- Runs 24 mm forward under a prosthetic hand's palm and passes the cord's pull to the fingers' yoke and the thumb's drive pin.
- Datum: the yoke's pivot axis, and the palm's underside; x forward, y toward the thumb.
- Guide in the palm: walls at y = −17.1 and 7.7, with 45° lips that reach 1.6 mm inward, from 1.9 to 3.5 mm below the palm, and go on straight down to 5.4 mm. With the hand open it spans x = −11.6 to 3.4.
- Yoke: 11.8 to 14.8 mm below the palm, on a 4.95 mm bush held by an M3 screw; 260 N. Below it, on the same bush, turns the sheave by which the cord pulls, 15 to 17.6 mm below the palm.
- Yoke's stop: a 5 mm pin at x = −16.5, 8 mm long, of which 3.4 mm stand out; pushed sideways with 350 N. The yoke's bush takes the same push the other way.
- Drive pin: 4 mm, at x = 8.6, y = 3.8.
- A block above the palm is screwed on at y = −11, x = 5.3 and 10.7.
- A 1 mm cord runs 2 mm below the palm along y = 0.
- Forward stop: two sheave angles under the palm, which begin at x = 37.9 with the hand open.
- 30 a year.

The yoke's stop settles the material. The pin's seat is 4.6 mm deep and the push acts 4 mm from the seat's middle, so the peak pressure is 350 / (5 × 4.6) × (1 + 6 × 4 / 4.6) = 95 MPa. The bush takes the same push 3.7 mm from the middle of a seat 4 mm deep, which is worse: 350 / (5 × 4) × (1 + 6 × 3.7 / 4) = 115 MPa. At right angles to that, the sheave pulls the bush forward and the yoke holds it back, with 260 N each and 3 mm apart, which adds 6 × 260 × 3 / (5 × 4²) = 59 MPa; together that is √(115² + 59²) = 129 MPa. Printed plastic would fail; 6061-T6, which yields at about 275 MPa, holds.

A plate 3.2 mm thick slides in the guide with 0.2 mm of play at each side. Its edges are bevelled at 45° as far as x = 4, past the guide's front end. The tail reaches back to x = −22.5, so at full travel 1.9 mm still lies in the guide.

Below the plate a keel, 8.2 mm deep, brings the pin seats down to 0.2 mm above the yoke. Webs join the bosses of stop, pivot and drive pin. A groove 2 mm wide clears the cord, and a window saves about 1.5 g.

It is milled from flat bar, keel up, with all three seats and both guided edges from one zero, then turned over for facing and the groove.

The part in FreeCAD (millimetres):

```python
"""Slider. It runs under the palm, with the cord's return in a groove; the yoke's pivot is at x = 0, y = -8.5, and the palm's underside at z = 28. Its keel is the seat of all three loaded pins."""

import FreeCAD as App
import Part
from FreeCAD import Vector
from math import acos, atan2, cos, degrees, radians, sin

GAP = 0.2  # side play between pieces that move on each other
PLAY = 0.3  # room that the keel leaves round the bevel's cutter
LEAD_IN = 0.3  # at the mouth of each pivot hole
AXLE_PRESS = 3.97
SMALL_CLEAR = 2.5
SMALL_SINK = (4.5, 1.8)
FINGER_CENTRE = -8.5
PALM_Z = 28
SLOT_Y = (-19.5, -4.7)
RIBS = [(-27, 0, 93), (14.3, 0, 102), (28.2, 40, 95)]
RIB_T = 2.8
BAR_Z = 11.5
BAR_T = 3
YOKE_Z = BAR_Z + BAR_T / 2 + GAP
YOKE_STOP = 16.5
STOP_PIN_PRESS = 4.97
SLIDER_T, SLIDER_X, SLIDER_Y = 3.2, (-22.5, 13.8), (RIBS[0][0] + RIB_T / 2 + GAP, -1)  # it stops against the sheave angles
SLIDER_CORNER, SLIDER_WINDOW = 1.5, ((-19.5, 1.5), (-22.3, -13.6), 2.5)  # the window: x, y, corner radius
DOVETAIL = 1.6
BEVEL_END, BEVEL_OUT, BEVEL_R = 4, 0.4, 2.5  # each bevel runs out in a cone at this x, so far beside the edge
KEEL_R, KEEL_WEB, DRIVE_BOSS_R, CORD_GROOVE = 4.5, 3, 3.5, (2, 2.5)
SPIGOT_L = 4
SLIDER_SCREWS = [(5.3, SLOT_Y[0]), (10.7, SLOT_Y[0])]
DRIVE_PIN = (8.6, SLOT_Y[1])


def polar(radius, angle):
    return Vector(radius * cos(radians(angle)), radius * sin(radians(angle)), 0)


def bearing(vector):
    return degrees(atan2(vector.y, vector.x))


def belt(*wheels):
    """The outline of a belt led anticlockwise round wheels (x, y, radius); a negative radius is a hollow."""
    centres, radii = [Vector(w[0], w[1], 0) for w in wheels], [w[2] for w in wheels]
    spans = [b - a for a, b in zip(centres, centres[1:] + centres[:1])]
    normals = [bearing(span) - degrees(acos((a - b) / span.Length)) for span, a, b in zip(spans, radii, radii[1:] + radii[:1])]
    edges = []
    for k, (centre, radius) in enumerate(zip(centres, radii)):
        start, following = normals[k - 1], (k + 1) % len(wheels)
        sweep = (normals[k] - start) % 360 - (360 if radius < 0 else 0)
        edges.append(Part.Arc(*[centre + polar(radius, start + sweep * part) for part in (0, 0.5, 1)]).toShape())
        edges.append(Part.makeLine(centre + polar(radius, normals[k]), centres[following] + polar(radii[following], normals[k])))
    return Part.Face(Part.Wire(edges))


def rounded_rectangle(xs, ys, corner):
    left, right = xs[0] + corner, xs[1] - corner
    near, far = ys[0] + corner, ys[1] - corner
    return belt((left, near, corner), (right, near, corner), (right, far, corner), (left, far, corner))


SLIDER_TOP = PALM_Z - GAP
SLIDER_Z = SLIDER_TOP - SLIDER_T
KEEL_BOSSES = [(-YOKE_STOP, FINGER_CENTRE, KEEL_R), (0, FINGER_CENTRE, KEEL_R), (*DRIVE_PIN, DRIVE_BOSS_R)]
KEEL_Z = YOKE_Z + BAR_T + GAP
SLIDER_PINS = [(-YOKE_STOP, FINGER_CENTRE, STOP_PIN_PRESS), (*DRIVE_PIN, AXLE_PRESS)]


def slider_outline():
    return rounded_rectangle(SLIDER_X, SLIDER_Y, SLIDER_CORNER).cut(rounded_rectangle(*SLIDER_WINDOW))


def keel_outline():
    """The bosses of stop pin, pivot and drive pin, joined by webs."""
    near, far = ((-YOKE_STOP / 2, FINGER_CENTRE + side * (KEEL_WEB / 2 + KEEL_R), -KEEL_R) for side in (-1, 1))
    stop, pivot, drive = KEEL_BOSSES
    run_out = (BEVEL_END - GAP, SLIDER_Y[1] + BEVEL_OUT, -BEVEL_R - PLAY)
    return belt(stop, near, pivot, drive, run_out, pivot, far)


slider = slider_outline().Faces[0].translated(Vector(0, 0, SLIDER_Z)).extrude(Vector(0, 0, SLIDER_T))
for edge, out in zip(SLIDER_Y, (-1, 1)):  # bevels for the dovetail
    y, z = edge + out * BEVEL_OUT, SLIDER_Z + DOVETAIL + BEVEL_OUT
    corners = [(y, z), (y - BEVEL_R, z - BEVEL_R), (y + BEVEL_R, z - BEVEL_R), (y, z)]
    profile = Part.Face(Part.makePolygon([Vector(SLIDER_X[0], *corner) for corner in corners]))
    slider = slider.cut(profile.extrude(Vector(BEVEL_END - SLIDER_X[0], 0, 0)))
    slider = slider.cut(Part.makeCone(BEVEL_R, 0, BEVEL_R, Vector(BEVEL_END, y, z - BEVEL_R)))

keel = keel_outline().translated(Vector(0, 0, KEEL_Z)).extrude(Vector(0, 0, SLIDER_Z - KEEL_Z))
slider = slider.fuse(keel).removeSplitter()

groove_width, groove_depth = CORD_GROOVE
slider = slider.cut(Part.makeBox(100, groove_width, groove_depth, Vector(-50, FINGER_CENTRE - groove_width / 2, SLIDER_TOP - groove_depth)))
for x, y, diameter in [(0, FINGER_CENTRE, 3), *SLIDER_PINS]:
    slider = slider.cut(Part.makeCylinder(diameter / 2, SLIDER_TOP, Vector(x, y, 0)))
slider = slider.cut(Part.makeCylinder(STOP_PIN_PRESS / 2, SPIGOT_L, Vector(0, FINGER_CENTRE, KEEL_Z)))
slider = slider.removeSplitter()

mouths = [e for e in slider.Edges if e.isClosed() and abs(e.CenterOfMass.z - KEEL_Z) < 0.001]
slider = slider.makeChamfer(LEAD_IN, mouths)

for x, y in SLIDER_SCREWS:
    slider = slider.cut(Part.makeCylinder(SMALL_CLEAR / 2, SLIDER_T, Vector(x, y, SLIDER_Z + SMALL_SINK[1])))
    slider = slider.cut(Part.makeCylinder(SMALL_SINK[0] / 2, SMALL_SINK[1], Vector(x, y, SLIDER_Z)))

result = slider
Part.show(result)
```
